This is a hobby servo's output: it takes 0.079 N m from the last pinion to a push-on horn, turns at least 90 degrees each way, and turns the position sensor with no lag. Heights are from the gear end it rests on: the pinion, 8 teeth of module 0.3 shifted out 0.25 module, is 4.4 mm away, reaches 3.02 mm and is to be slowed 2.6 times; the sensor's 1.2 mm shaft, flatted to 0.9, comes up the axis to 2.32 mm; and a 3.5 mm bore guides the output from 4.02 to 4.62 mm, in a housing 3.52 mm in radius. Fixed stops start at 3.27 mm, outside 2.15 mm radius, with faces 62.3 degrees either side of the line to the pinion. The tip may rise to 7.22 mm, a 1.4 mm self-tapping screw holds the horn, and 500,000 are made yearly.

At 25 N on the teeth I estimate 62 MPa at the roots, so the gear is moulded in PA6-GF30. It has 21 teeth of module 0.3, 3 mm wide.

Wheel, journal and horn fitting are one piece. The journal is 3.47 mm. Above it, 20 straight-sided teeth, 0.25 mm deep on a 3.45 mm diameter, take the horn. At their 2.95 mm root, round the 1.1 mm screw pilot, the stall torque gives 79 / 4.9 = 16 MPa.

The stop lug fills the gaps of three teeth opposite the pinion, which never come into mesh. It spans 51.4 degrees, so it meets the stops at 92 degrees each way. A 4.1 mm shoulder below the bore keeps the gear from lifting out.

The socket is 0.89 mm across its flat, drawn 0.01 tighter than the sensor's shaft to remove the lag. The single gate lies on the working side, so the melt fronts meet in the idle teeth.

The model, in build123d:

```python
"""Output gear."""

from collections import namedtuple
from math import acos, cos, degrees, pi, radians, sin, tan
from build123d import *

TOWER_Z = 21.9
TOWER_ROOF = 0.6
LEAD_IN, WIDE_LEAD_IN = 0.15, 0.3
LOBE_CENTRES = 4.4
Stage = namedtuple("Stage", "module pinion wheel shift face centres gates")  # shift: modules, out on the pinion; the wheel is shifted in to suit the centres
STAGES = [
    Stage(0.15, 11, 32, 0.25, 0.8, 3.225, 3),
    Stage(0.15, 11, 42, 0.25, 0.7, 3.975, 3),
    Stage(0.2, 11, 33, 0.25, 1.2, LOBE_CENTRES, 3),
    Stage(0.25, 9, 26, 0.3, 2, LOBE_CENTRES, 4),  # with four gates the fronts meet amid the pinion's teeth, off their roots
    Stage(0.3, 8, 21, 0.25, 3, LOBE_CENTRES, 1),  # one gate, on the side of the working teeth and the socket's flat
]
PRESSURE_ANGLE = 20
PINION_ADDENDUM, WHEEL_ADDENDUM, ROOT_PLAY = 1, 0.9, 0.2  # modules
BACKLASH = 0.1  # modules, in each mesh
GEAR_GAP = 0.3
TOP_PLAY = 0.1
RUN_PLAY = 0.03
GATE_RING, GATE_WELL, GATE_SUNK = 0.65, 0.8, 0.2  # the gates break off in wells, at this share of the pitch radius
LOWEST_WHEEL_Z = 12.5
STACK_Z = [LOWEST_WHEEL_Z + sum(s.face + GEAR_GAP for s in STAGES[1:k]) for k in range(1, len(STAGES))]
WHEEL_Z = [STACK_Z[1], *STACK_Z]
SOCKET_PLAY = 0.01
SHAFT_BORE, SHAFT_TIP_Z = 3.5, 24.5
SHAFT_D = SHAFT_BORE - RUN_PLAY
SPLINE_D, SPLINE_LONG = 3.45, 2.5
SPLINE_TEETH, SPLINE_DEEP, SPLINE_LAND = 20, 0.25, 0.13
HORN_PILOT, HORN_PILOT_DEEP = 1.1, 3.5  # for the 1.4 self-tapping horn screw
SHOULDER_D, SHOULDER_TOP = 4.1, TOWER_Z - TOWER_ROOF - TOP_PLAY
LUG_R, LUG_ANGLE = 3.41, 3 * 360 / STAGES[4].wheel  # over three teeth that never come into mesh
SOCKET_DEEP, FLAT_NIP = 2.7, 0.01  # the socket nips the potentiometer's flat, so that the wiper doesn't lag, and slides on it at about 12 N
POT_SHAFT = 1.2
POT_FLAT = 0.9
UP = (Align.CENTER, Align.CENTER, Align.MIN)


def polar(r, angle):
    return r * cos(radians(angle)), r * sin(radians(angle))


def sector(inner, outer, start, end):
    with BuildSketch() as ring:
        with BuildLine():
            a = CenterArc((0, 0), inner, start, end - start)
            b = CenterArc((0, 0), outer, start, end - start)
            Line(a @ 0, b @ 0)
            Line(a @ 1, b @ 1)
        make_face()
    return ring.sketch


def flatted(d, across):
    """A shaft's section with one flat, toward +X."""
    with BuildSketch() as section:
        Circle(d / 2)
        with Locations((across - d / 2, 0)):
            Rectangle(d, d, align=(Align.MIN, Align.CENTER), mode=Mode.SUBTRACT)
    return section.sketch


def gear_outline(module, teeth, shift, addendum, dedendum, turn):
    """Involute teeth with round roots; one tooth points along turn."""
    pressure = radians(PRESSURE_ANGLE)
    pitch = module * teeth / 2
    base, tip, root = pitch * cos(pressure), pitch + module * (addendum + shift), pitch - module * (dedendum - shift)
    foot = root + 0.25 * module
    start = max(base, foot)
    at_base = (pi / 2 + 2 * shift * tan(pressure) - BACKLASH / 2) / teeth + tan(pressure) - pressure
    step = 360 / teeth

    def flank(r, side, middle=0):
        roll = acos(min(base / r, 1))
        return polar(r, middle + side * degrees(at_base - tan(roll) + roll))

    with BuildLine(mode=Mode.PRIVATE) as tooth:
        for side in (-1, 1):
            ThreePointArc(*[flank(r, side) for r in (start, 0.6 * start + 0.4 * tip, tip)])
        ThreePointArc(flank(tip, -1), (tip, 0), flank(tip, 1))
        ThreePointArc(flank(start, 1), polar(root, step / 2), flank(start, -1, step))
    with BuildSketch() as outline:
        make_face([edge.rotate(Axis.Z, turn + k * step) for k in range(teeth) for edge in tooth.edges()])
    return outline.sketch


def wheel_outline(stage, facing):
    shift = stage.centres / stage.module - (stage.pinion + stage.wheel) / 2 - stage.shift
    return gear_outline(stage.module, stage.wheel, shift, WHEEL_ADDENDUM, PINION_ADDENDUM + ROOT_PLAY, facing + 180 / stage.wheel)


def gate_places(stage):
    return [polar(GATE_RING * stage.module * stage.wheel / 2, 360 * k / stage.gates) for k in range(stage.gates)]


def spline_outline():
    """Straight flanks between equal lands at tip and root."""
    tip, root, step = SPLINE_D / 2, SPLINE_D / 2 - SPLINE_DEEP, 360 / SPLINE_TEETH
    corners = [(r, middle + side * degrees(SPLINE_LAND / 2 / r)) for r, middle in ((tip, 0), (root, step / 2)) for side in (-1, 1)]
    with BuildSketch() as outline:
        Polygon(*[polar(r, angle + k * step) for k in range(SPLINE_TEETH) for r, angle in corners], align=None)
    return outline.sketch


face, tip = STAGES[4].face, SHAFT_TIP_Z - WHEEL_Z[4]
with BuildPart() as gear:
    extrude(wheel_outline(STAGES[4], 0), amount=face)
    Cylinder(SHAFT_D / 2, tip - SPLINE_LONG, align=UP)
    extrude(spline_outline(), amount=tip)
    with BuildSketch(Plane.XZ):  # lead-in for the tower's bore and the horn
        Polygon((SPLINE_D / 2 - WIDE_LEAD_IN, tip), (SPLINE_D / 2 + WIDE_LEAD_IN, tip - 2 * WIDE_LEAD_IN), (SPLINE_D / 2 + WIDE_LEAD_IN, tip), align=None)
    revolve(axis=Axis.Z, mode=Mode.SUBTRACT)
    with BuildSketch():  # thrust shoulder and stop lug
        Circle(SHOULDER_D / 2)
        add(sector(SHAFT_D / 2, LUG_R, 180 - LUG_ANGLE / 2, 180 + LUG_ANGLE / 2))
    extrude(amount=SHOULDER_TOP - WHEEL_Z[4])
    with Locations((0, 0, tip)):
        Hole(HORN_PILOT / 2, HORN_PILOT_DEEP)
    extrude(flatted(POT_SHAFT + SOCKET_PLAY, POT_FLAT - FLAT_NIP), amount=SOCKET_DEEP, mode=Mode.SUBTRACT)
    Cone(POT_SHAFT / 2 + LEAD_IN, POT_FLAT - POT_SHAFT / 2, 2 * LEAD_IN, align=UP, mode=Mode.SUBTRACT)
    with Locations(*gate_places(STAGES[4])):
        Cylinder(GATE_WELL / 2, GATE_SUNK, align=UP, mode=Mode.SUBTRACT)

result = gear.part
```
